- Outer shell of the control bay on the left of a benchtop oven. Datum: the partition's outer face, the cabinet's front plane, and the bench.
- The cabinet is 356 mm deep and its top is at 406 mm.
- Two panels close the bay, 20 mm behind the front and flush at the rear, at heights 35 to 403 mm. Both are 103 mm wide, with 20 mm left flanges inside the shell, screwed 11 mm in at heights 42, 99, 339 and 396 mm.
- The bay's screws enter the partition from the left, 52 to 324 mm back and 61 to 377 mm high. This part's four: 118 and 238 mm back, 61 and 377 mm high.
- Wiring must be reachable with the bay in place.
- A flat service cover, 332 x 344 mm, closes the opening for this. It lies on the left wall, 22 to 354 mm back and 47 to 391 mm high, under the panels' screws at heights 99 and 339 mm.
- The top steadies two hose stubs, 11 and 8 mm thick, 24 and 66 mm out, 50 mm back.
- The door, opened 180°, rests on the front's left edge.
- 400 a year.

The bay needs a light cover that opens wide for service. I fold it from 1 mm DC01, laser-cut and powder-coated: top, left wall and floor in one piece, 104 mm wide and 374 mm high. The partition closes the fourth side.

At the front a 14 mm rim turns inward on three sides. It stiffens the free edge, and the opened door rests on its left part.

Top and floor each end in a tab, 156 mm long and 38 mm deep, folded along the partition. The tabs turn inward, so their four screws are hidden and are driven from the left.

That needs the hatch in the left wall, 288 x 332 mm. It runs from 44 to 332 mm back and from 53 to 385 mm in height, which takes in the bay's screws into the partition, and the wiring. It stops 4 mm short of both panels' flanges, so these still back the wall.

The stub holes are 12 and 9 mm: half a millimetre all round, close enough to steady a stub when a hose is pushed on.

The model, in OpenSCAD:

```openscad
// Control case. x = 0 is the cabinet's middle, 178 mm to the right of the
// partition's outer face; y runs back from the front plane, z up from the bench.

$fn = 96;
eps = 0.01;

SKIN = 1;
FILM = 0.25;
HALF = 178;
DEPTH = 356;
TOP = 406;
SCREW_LINE = 11;
BAY_LEFT = -282;
BAY_BOTTOM = 32;
RIM = 14;
RECESS = 20;
PANEL_X = (BAY_LEFT + RIM - HALF) / 2;
PANEL_Z = (BAY_BOTTOM + TOP) / 2;
CLEAR_TAPPING = 4.2;
HATCH_Y = (RECESS + DEPTH) / 2;
HATCH = [288, 332];
HATCH_R = 3;
CASE_TAB = 38;
CASE_TAB_L = 156;
VALVE_X = 21;
SIDE_PORT = 29;
GRIPPED = SKIN + FILM;
STUB_Y = RECESS + GRIPPED + SIDE_PORT;
VACUUM_STUB = 11;  // stock diameters
VENT_STUB = 8;

relief = 2.5 * SKIN;

// Unit normal to the left of the way from a to b
function left(a, b) = let (d = (b - a) / norm(b - a)) [-d.y, d.x];

// Arcs of radius r round the bend centres of a path with square left turns
function bends(path, r) = let (steps = $fn / 4) [
    for (i = [1 : len(path) - 2], k = [0 : steps])
        let (m = left(path[i - 1], path[i]),
             n = left(path[i], path[i + 1]),
             a = 90 * k / steps)
        path[i] + 2 * SKIN * (m + n) - r * (cos(a) * m + sin(a) * n)
];

function reverse(v) = [for (i = [len(v) - 1 : -1 : 0]) v[i]];

// Section of a folded sheet; the metal lies to the left of the path.
module fold(path) {
    last = len(path) - 1;
    polygon(concat(
        [path[0]],
        bends(path, 2 * SKIN),
        [path[last], path[last] + SKIN * left(path[last - 1], path[last])],
        reverse(bends(path, SKIN)),
        [path[0] + SKIN * left(path[0], path[1])]
    ));
}

// Extrusions from start to end: a YZ, XZ or XY section along the axis across it
module along_x(start, end) {
    translate([start, 0, 0]) rotate([90, 0, 90])
        linear_extrude(end - start) children();
}

module along_y(start, end) {
    translate([0, end, 0]) rotate([90, 0, 0])
        linear_extrude(end - start) children();
}

module along_z(start, end) {
    translate([0, 0, start]) linear_extrude(end - start) children();
}

// Hole through the sheet, with z pointing out of it
module pierce(d) {
    translate([0, 0, -9]) cylinder(d = d, h = 11);
}

module shell() {
    along_y(2 * SKIN, DEPTH)
        fold([[-HALF, TOP], [BAY_LEFT, TOP], [BAY_LEFT, BAY_BOTTOM], [-HALF, BAY_BOTTOM]]);
    along_z(BAY_BOTTOM + relief, TOP - relief)
        fold([[BAY_LEFT, DEPTH], [BAY_LEFT, 0], [BAY_LEFT + RIM, 0]]);
    along_x(BAY_LEFT + relief, -HALF) {
        fold([[DEPTH, TOP], [0, TOP], [0, TOP - RIM]]);
        fold([[0, BAY_BOTTOM + RIM], [0, BAY_BOTTOM], [DEPTH, BAY_BOTTOM]]);
    }
}

// mitres, left open by 0.4
module mitres() {
    for (corner = [[TOP, 135], [BAY_BOTTOM, 45]])
        translate([BAY_LEFT, 0, corner[0]]) rotate([0, corner[1], 0])
            translate([-0.2, -SKIN, 0])
                cube([0.4, 2 * SKIN + eps, 2 * RIM]);
}

// two tabs carry top and floor on the partition
module tabs() {
    along_y((DEPTH - CASE_TAB_L) / 2, (DEPTH + CASE_TAB_L) / 2) {
        fold([[-HALF, TOP - CASE_TAB], [-HALF, TOP], [PANEL_X, TOP]]);
        fold([[PANEL_X, BAY_BOTTOM], [-HALF, BAY_BOTTOM], [-HALF, BAY_BOTTOM + CASE_TAB]]);
    }
}

difference() {
    union() {
        difference() {
            shell();
            mitres();
            translate([-HALF, DEPTH / 2, PANEL_Z])
                cube([2 * relief, CASE_TAB_L + 2 * SKIN, TOP], center = true);
        }
        tabs();
    }

    // hatch to the wiring and the fittings
    along_x(BAY_LEFT - eps, BAY_LEFT + SKIN + eps)
        translate([HATCH_Y, PANEL_Z])
            offset(r = HATCH_R)
                square([HATCH[0] - 2 * HATCH_R, HATCH[1] - 2 * HATCH_R], center = true);

    // vacuum and vent stubs
    translate([PANEL_X + VALVE_X, STUB_Y, TOP]) pierce(VACUUM_STUB + 1);
    translate([PANEL_X - VALVE_X, STUB_Y, TOP]) pierce(VENT_STUB + 1);

    // case and hatch screws
    for (y = [RECESS + FILM + SCREW_LINE, DEPTH - SCREW_LINE], z = [-177, -120, 120, 177])
        translate([BAY_LEFT, y, PANEL_Z + z]) rotate([0, -90, 0])
            pierce(CLEAR_TAPPING);

    // tab screws
    for (y = [-60, 60], z = [-158, 158])
        translate([-HALF - SKIN, DEPTH / 2 + y, PANEL_Z + z]) rotate([0, -90, 0])
            pierce(CLEAR_TAPPING);
}
```
